The latch lever of a laboratory oven is a bare steel strip. It needs a grip that is pleasant to hold and doesn't pass on the door's warmth.

Datum: height of the lever's pivot, measured down along the lever (mm).

- The strip's straight end, 20 × 6.35, runs from 86 to 173 and has 4 mm corner radii.
- Above 86 the strip bends 45° inward to the door. A sleeve covers the bend down to 93 and adds 1 all round.
- A 3 mm rivet passes through strip and grip at 104.
- The strip's middle lies 47 from the door's edge; leave at least 30 for fingers.
- Hand force up to 100 N, in both directions.
- Wiped with alcohol; warm, not hot.
- 300 a year.

The grip is moulded in hard NBR, 90 Shore A. It is firm enough not to twist on the strip and conducts far less heat than steel. It pushes on from the end, so the mould needs one slide to form the pocket.

The body is 107 mm long, a hand's width, and 35 × 15 mm in section with 4 mm rounded edges. This leaves 4.3 mm of rubber on the strip's faces and about 7 mm along most of its edges. Its inner face stays 40 mm from the door.

The pocket matches the strip at 20 × 6.35 mm and is 2 mm deeper than the strip is long, so the grip seats without bottoming. Near the upper end the pocket widens and opens toward the door, to let the sleeved bend out. The outer face is cut off at a slant there and follows the bend. A 3.1 mm hole takes the rivet, which keeps the grip from being pulled off.

The part in CadQuery (millimetres):

```python
"""Lever grip. Hard rubber, 90 Shore A. The lever's tang lies along its y axis, and reaches nearly to its end. y = 0 is the height of the lever's pivot and y points up, so places below the pivot are negative; z points away from the door."""

import cadquery as cq

T_BAR = 6.35
TANG_W = 20
TANG_END = -173
KNEE_V = -54
LEVER_OFFSET = 32
GRIP_W, GRIP_T, GRIP_END, RIVET_V, RIVET_HOLE = 35, 15, -181, -104, 3.1

knee, half = KNEE_V - LEVER_OFFSET, GRIP_T / 2

side = [(GRIP_W / 2 - 1, GRIP_END), (GRIP_W / 2, knee - 4), (GRIP_W / 2 - 4, knee + 12)]
grip = (
    cq.Workplane("XY")
    .polyline(side + [(-x, y) for x, y in side[::-1]])
    .close()
    .extrude(half, both=True)
    .edges("|Z and (>X or <X)")
    .fillet(20)
    .edges("|Z and <Y")
    .fillet(12)
    .faces("|Z")
    .edges("not >Y")
    .fillet(4)
)

slope = (
    cq.Workplane("YZ")
    .polyline([(knee - 4, half), (knee + 13, -half), (knee + 13, half)])
    .close()
    .extrude(GRIP_W, both=True)
)
tang = cq.Workplane("XY", origin=(0, TANG_END - 2, 0)).box(
    TANG_W, 2 - TANG_END, T_BAR, centered=(True, False, True)
)
mouth = cq.Workplane("XY", origin=(0, knee - 8, -half)).box(
    TANG_W + 2 * 1.2, 8 - knee, half + T_BAR / 2 + 1.2, centered=(True, False, False)
)
rivet = cq.Workplane("XY", origin=(0, RIVET_V, 0)).circle(RIVET_HOLE / 2).extrude(GRIP_T, both=True)

result = grip.cut(slope).cut(tang).cut(mouth).cut(rivet)
```
